At the highest point of our one-seat multicopter sits a satellite receiver with a compass and radios. It needs a cover that also carries a small aerial mast.

The datum is the receiver's centre on its flat mounting plate; x is right and y forward. The receiver is 56 mm wide, 70 mm long and 45 mm high, with a 5 mm plug on top. M4 screws come up through the 3 mm plate at (±38, ±40). One aerial lead leaves the receiver on the left, low down, and runs to a stud at (-86, 55) that stands 5 mm above the plate.

The mast weighs 25 g and has an 11 mm round foot and a 14 mm long M6 stud. It should stand 38 mm ahead of the datum and lean 13° aft, with its nut inside the cover.

Radio must pass freely. Expect full sun, showers and rotor wind. 100 a year.

Metal or carbon would block the radios, and a mould does not pay at a hundred a year. I print it in ASA, which stands sunlight.

The shell is 165 mm square with a 2 mm wall, rounded corners and 5° of slope. Its rim stops 19 mm above the mounting plate, so the lead to the stud passes underneath without a notch.

Four 11 mm legs carry it down to the plate. They clear the receiver's sides by 4.5 mm and run up into the crown, which stiffens the thin shell. M4 inserts are melted into their feet, because screw threads cut in printed plastic wear out with service.

The mast would rock on a 2 mm wall, so it stands on an 18 mm boss about 9 mm thick, with a flat seat tilted to its lean. That leaves 5 mm of stud for a thin nut.

A boss that ends at the seat falls short: only its front third joins the crown, and behind that a gap of up to 2.5 mm lets rain in over the receiver. So the boss runs 4 mm further up its axis, trimmed flush with the crown's outside, and only then is the 12 mm seat cut. The seat lies in a closed pocket up to 4 mm deep, so the mast's foot is bedded in silicone sealant.

It is printed crown down, so the legs and boss grow upward from the crown, and the open side needs no support. The crown's rounded edge does need it for its first 10 mm, where it leans out by more than 45°, and so does the mast's sunken seat.

The part in CadQuery (millimetres):

```python
"""Dome."""

import cadquery as cq

M6_HOLE = 6.6
DOME_W = 165
DOME_H = 93
DOME_CORNER = 48
DOME_CROWN = 34
DOME_WALL = 2
DOME_GAP = 19
DOME_DRAFT = 5
DOME_LEGS, DOME_LEG_D = (38, 40), 11
MAST_Y = 38
MAST_LEAN = 13
SIDES = (1, -1)
DOME_FEET = [(i * DOME_LEGS[0], j * DOME_LEGS[1]) for i in SIDES for j in SIDES]
MAST_SEAT = cq.Plane(cq.Location((0, MAST_Y, DOME_GAP + DOME_H - 2.5), (MAST_LEAN, 0, 0)))
MAST_BOSS_T = 9
MAST_BOSS_RISE = 4  # the boss runs so far past the seat, to join the crown all round
INSERT_D, INSERT_L = 5, 6
LAYER_STEP = 0.1  # the mast's two seats lie aslant, and their printed layers stand this much proud


def dome_body(wall):
    width = DOME_W - 2 * wall
    outline = cq.Sketch().rect(width, width).vertices().fillet(DOME_CORNER - wall)
    return (
        cq.Workplane("XY")
        .workplane(offset=DOME_GAP)
        .placeSketch(outline)
        .extrude(DOME_H - wall, taper=DOME_DRAFT)
        .faces(">Z")
        .edges()
        .fillet(DOME_CROWN - wall)
    )


outside, inside = dome_body(0), dome_body(DOME_WALL)
boss = (
    cq.Workplane(MAST_SEAT)
    .workplane(offset=MAST_BOSS_RISE)
    .circle(9)
    .extrude(-(MAST_BOSS_RISE + MAST_BOSS_T - LAYER_STEP))
)
hollow = inside.cut(boss)  # it leaves the mast's boss standing under the crown

legs = cq.Workplane("XY").pushPoints(DOME_FEET).circle(DOME_LEG_D / 2).extrude(DOME_GAP + DOME_H - 1)
inserts = cq.Workplane("XY").pushPoints(DOME_FEET).circle(INSERT_D / 2).extrude(INSERT_L + 2)
mast_hole = cq.Workplane(MAST_SEAT).circle(M6_HOLE / 2).extrude(-MAST_BOSS_T)
mast_seat = cq.Workplane(MAST_SEAT).workplane(offset=-LAYER_STEP).circle(6).extrude(MAST_BOSS_T)

dome = outside.cut(hollow).union(legs).cut(inserts).cut(mast_hole).cut(mast_seat)

result = dome
```
